In every setting of a four-way rotary switch, one fixed contact stays joined to the wiper and leads to the common hole in the board. Taking the rotor's axis and the contact floor as datum, the wiper's points run at 2.5 and 3.1 mm radius and sweep 62° either side of straight up, while the four output contacts fill the floor below the axis, with under 0.5 mm between the inner two; the 0.9 mm hole lies 1.27 mm to the right and 5.18 mm behind the floor, in a 1.6 mm board whose top is 5.12 mm below the axis, with 2 mm free beneath. Plastic is moulded round the piece, 5.0 mm to each side of the axis and 4.5 mm up behind the floor; the current is 100 mA, and 300,000 are made a year.

The piece is stamped from 0.2 mm phosphor bronze and gold plated, as the fifth lead of the frame that also carries the outputs. Its contact face is a half ring from 2.1 to 3.4 mm radius, which covers the 62° sweep with room at both ends. Two 1 mm ears anchor it in the plastic. The left one runs on to the body's edge as the tie bar that holds the piece in the frame.

A 0.5 mm lead does not fit between the inner outputs, so it leaves at the top. It bends back 4.15 mm above the axis, slopes down behind the floor and turns down again to the board: three bends, each with an inner radius of 0.6 mm, three times the thickness. Near the bottom it jogs 1.27 mm sideways to line up with its hole. The pin leans by 8°, is on the hole's centre at the board's top, and ends 1.7 mm below the board. Its tip stands 0.46 mm off centre, so it has to be sprung into the hole.

The part in OpenSCAD (millimetres):

```openscad
// Common terminal.

$fn = 96;

side = 10;
ridge_out = 0.12;
board_y = -side / 2 - ridge_out; // the board's top, below the rotor's axis
pitch = 2.54;
pin_w = 0.5;
pin_t = 0.2;
pin_l = 3.4;
splay = 8;
row_gap = 2 * pitch;
inner_place = 0.5;
contact_in = 2.1;
contact_out = 3.4;
blank_r = 0.13;
// two ears anchor the common track; the left one runs on as its tie bar
ear_w = 1;
ear_x = 4.3;
lead_y = 4.15;
knee_y = -2.8;
lead_slope = 64;
lead_bend_r = 0.6;
tip_y = -side / 2 - pin_l;
support_lift = 0.65;
floor_t = 1.1;
under_y = support_lift - side / 2;
jog_y = under_y + floor_t / 2;

// Middle of the common's splayed leg; it meets the board one row gap behind the outputs.
function lead_z(y) = -pin_t / 2 - row_gap + (y - board_y) * tan(splay);

turn_z = lead_z(knee_y) + (lead_y - knee_y) / tan(lead_slope);
lead_path = [
    [contact_out - pin_w, -pin_t / 2],
    [lead_y, -pin_t / 2],
    [lead_y, turn_z],
    [knee_y, lead_z(knee_y)],
    [tip_y, lead_z(tip_y)]
];

function left(v) = [-v[1], v[0]];

// Points along a path with rounded corners, shifted to its left.
function strip_side(path, shift, radius) =
    let (
        last = len(path) - 1,
        steps = ceil($fn / 4),
        runs = [for (i = [1:last]) (path[i] - path[i - 1]) / norm(path[i] - path[i - 1])]
    )
    [
        path[0] + shift * left(runs[0]),
        for (i = [1:last - 1])
            let (
                run = runs[i - 1],
                turn = atan2(cross(run, runs[i]), run * runs[i]),
                bend = sign(turn) * radius,
                setback = radius * tan(abs(turn) / 2),
                center = path[i] - run * setback + left(run) * bend
            )
            for (k = [0:steps])
                let (a = turn * k / steps)
                center + (shift - bend) * (left(run) * cos(a) - run * sin(a)),
        path[last] + shift * left(runs[last - 1])
    ];

// Outline of a strip along a path, its middle line rounded at the corners.
module strip(path, width, radius) {
    // Up the left side of the path, then back along the other
    up = strip_side(path, width / 2, radius);
    back = strip_side(path, -width / 2, radius);
    polygon(concat(up, [for (i = [len(back) - 1:-1:0]) back[i]]));
}

// The common's half ring above the rotor's axis, with its ears.
module track_outline() {
    // Every corner of the track is rounded but those at the end of the tie bar
    intersection() {
        offset(r = blank_r) offset(r = -2 * blank_r) offset(delta = blank_r)
            difference() {
                union() {
                    circle(r = contact_out);
                    translate([-side / 2 - ear_w, 0])
                        square([side / 2 + ear_w + ear_x, ear_w]);
                }
                circle(r = contact_in);
                translate([-side, -side]) square([2 * side, side]);
            }
        square(side, center = true);
    }
}

// The common's lead runs along Y in the middle, and jogs over onto the board's grid.
module lead_outline(start, jog, end) {
    x = inner_place * pitch;
    strip([[0, start], [0, jog], [x, jog], [x, end]], pin_w, pin_w / 2 + blank_r);
}

// Lead: back from the top of the track, down behind the contact floor, and out to the board
module lead() {
    intersection() {
        rotate([90, 0, 90])
            linear_extrude(height = 2 * pitch, center = true)
                strip(lead_path, pin_t, lead_bend_r + pin_t / 2);
        linear_extrude(height = 2 * side, center = true)
            lead_outline(side, jog_y, -side);
    }
}

module track() {
    translate([0, 0, -pin_t])
        linear_extrude(height = pin_t)
            track_outline();
}

union() {
    track();
    lead();
}
```
